- Two jobs at the rear end of a motor shaft in a robot joint: clamp the parts on the shaft, and carry the encoder's magnet.
- Datum: the rear face of the rear ball bearing; distances run rearwards unless stated.
- Bearing: 8 × 16 × 5, inner ring 10.6 mm across. Only this ring may be touched.
- Shaft: ends 0.2 mm inside the bearing, with an M4 thread 7 mm deep.
- Magnet: 6 mm across, 2.5 mm long, magnetised across its diameter. Its field must not be drawn aside.
- Encoder chip: its face is 4.5 mm behind the datum and wants the magnet about 1 mm away, on the axis.
- The housing's bore around is 16 mm; a spanner must reach in from behind.
- 2,016 rpm, both ways; 1,000 a year.

Steel round the magnet would short its field, so the holder is brass C360, turned from 10 mm hexagon bar. The bar brings its own spanner flats.

The head is 3.5 mm high, which puts the magnet 4.5 − 3.5 = 1 mm from the chip. The pocket is 6.05 mm across and 2.5 deep, so the magnet is bonded in flush and centred.

The hexagon measures 11.5 mm over its corners, more than the bearing's inner ring. Both ends are therefore turned down to a 9.8 mm land, and the corners stay clear of the parts that stand still.

On the other side an M4 stud, 6 mm long, enters the shaft. Its first 1.5 mm is a 3 mm neck, so the thread has a clean end and the head can seat. The neck's 7.1 mm² at 100 MPa would bear about 700 N, but the floor between pocket and neck is only 3.5 − 2.5 = 1 mm thick and limits the clamping. As a plate held at the pocket's wall it bends to about 0.41 MPa per newton at the neck's edge, so 100 MPa allows about 240 N. The holder is therefore tightened lightly, to 0.15 N m, and secured with threadlocker.

CAD program (OpenSCAD, mm):

```openscad
/*
Magnet holder.

z = 0 is the rear face, flush with the magnet; z runs forwards, into the shaft. The brief's datum, the bearing's rear face, is at z = 3.5.
*/

$fn = 96;
eps = 0.1;

EDGE = 0.3;
LEAD_IN = 0.5;
MAGNET_D = 6;
MAGNET_H = 2.5;
HOLDER_AF = 10;
HOLDER_H = 3.5;
HOLDER_STUD_L = 6;
HOLDER_NECK_D = 3;
HOLDER_NECK_L = 1.5;

HOLDER_CORNER_R = HOLDER_AF / 2 / cos(30);
HOLDER_LAND_R = HOLDER_AF / 2 - 0.1;
HOLDER_POCKET_D = MAGNET_D + 0.05;

// The lead-in cones run on past the hexagon's corners by eps.
LEAD_IN_R = HOLDER_CORNER_R + eps;
LEAD_IN_H = LEAD_IN * (LEAD_IN_R - HOLDER_LAND_R) / (HOLDER_CORNER_R - HOLDER_LAND_R);

HOLDER_SECTION = [
    [0, MAGNET_H],
    [HOLDER_POCKET_D / 2, MAGNET_H],
    [HOLDER_POCKET_D / 2, EDGE],
    [HOLDER_POCKET_D / 2 + EDGE, 0],
    [HOLDER_LAND_R, 0],
    [LEAD_IN_R, LEAD_IN_H],
    [LEAD_IN_R, HOLDER_H - LEAD_IN_H],
    [HOLDER_LAND_R, HOLDER_H],
    [HOLDER_NECK_D / 2, HOLDER_H],
    [HOLDER_NECK_D / 2, HOLDER_H + HOLDER_NECK_L],
    [2, HOLDER_H + HOLDER_NECK_L],
    [2, HOLDER_H + HOLDER_STUD_L - LEAD_IN],
    [2 - LEAD_IN, HOLDER_H + HOLDER_STUD_L],
    [0, HOLDER_H + HOLDER_STUD_L]
];

module holder() {
    intersection() {
        rotate_extrude()
            polygon(HOLDER_SECTION);
        translate([0, 0, -eps])
            cylinder(r = HOLDER_CORNER_R, h = HOLDER_H + HOLDER_STUD_L + 2 * eps, $fn = 6);
    }
}

holder();
```
